Behind the front of a battery case, a removable steel plate keeps two heavy battery drawers in. This part anchors one end of that plate to the case's side wall.

Datum: x from the case's middle, y back from its front face, z from mid-height (mm).
- Side wall: inner face x 214.1. Two M3 screws come through it at y 47, z ±30, and reach 3.8 into the part.
- Plate: rear face y 39.2. Two M4 screws come through it at x 208.3, z ±22, and also reach 3.8 in.
- If the case is tipped on its face, the drawers push the plate forward with 284 N at each end.
- The drawer's side runs at x 202.8, and its side play can take it to 203.6; stay beyond that. Room in z is ±41, in y back to 62, short of the drawer's catch.
- The plate comes off at every battery change.
- The same part should serve the left end. 6,000 a year, indoors.

Threads that are used at every battery change should be in solid metal, so I saw the post from 10 × 15 mm bright S235 flat bar, 80 mm long. Drilling and tapping in a jig is all the machining it needs, and zinc plating is enough indoors.

The 10 mm side fits between wall and drawer with 1.3 mm to spare, or 0.5 mm when the drawer runs hard over to this side. All four holes are blind, 7 mm deep, which takes the 3.8 mm of screw. The M3 holes leave 3 mm of metal toward the drawer, so nothing can break through into its path.

The tipping load puts 142 N on each M3 screw in shear, about 28 MPa on its 5 mm² core.

Both pairs of holes lie evenly about mid-height. Turned half round about the front-to-back axis, the same post fits the left side.

CAD program (CadQuery, mm):

```python
"""Post."""

import cadquery as cq

WIDTH = 433
BEZEL_D = 38
T = 1.2
INNER = WIDTH - 4 * T
POST_W, POST_D, POST_H, THUMB_X, THUMB_Y, BLIND_THREAD = 10, 15, 80, INNER / 2 - 5.8, 22, 7

FRAME_SCREWS = [(BEZEL_D + 9, z) for z in (-30, 30)]
THUMB_SCREWS = [(THUMB_X, z) for z in (-THUMB_Y, THUMB_Y)]

result = (
    cq.Workplane("XY", origin=(INNER / 2 - POST_W, BEZEL_D + T, 0))
    .box(POST_W, POST_D, POST_H, centered=(False, False, True))
    .copyWorkplane(cq.Workplane("YZ", origin=(INNER / 2, 0, 0)))
    .pushPoints(FRAME_SCREWS)
    .hole(3, BLIND_THREAD)
    .copyWorkplane(cq.Workplane("XZ", origin=(0, BEZEL_D + T, 0)))
    .pushPoints(THUMB_SCREWS)
    .hole(4, BLIND_THREAD)
)
```
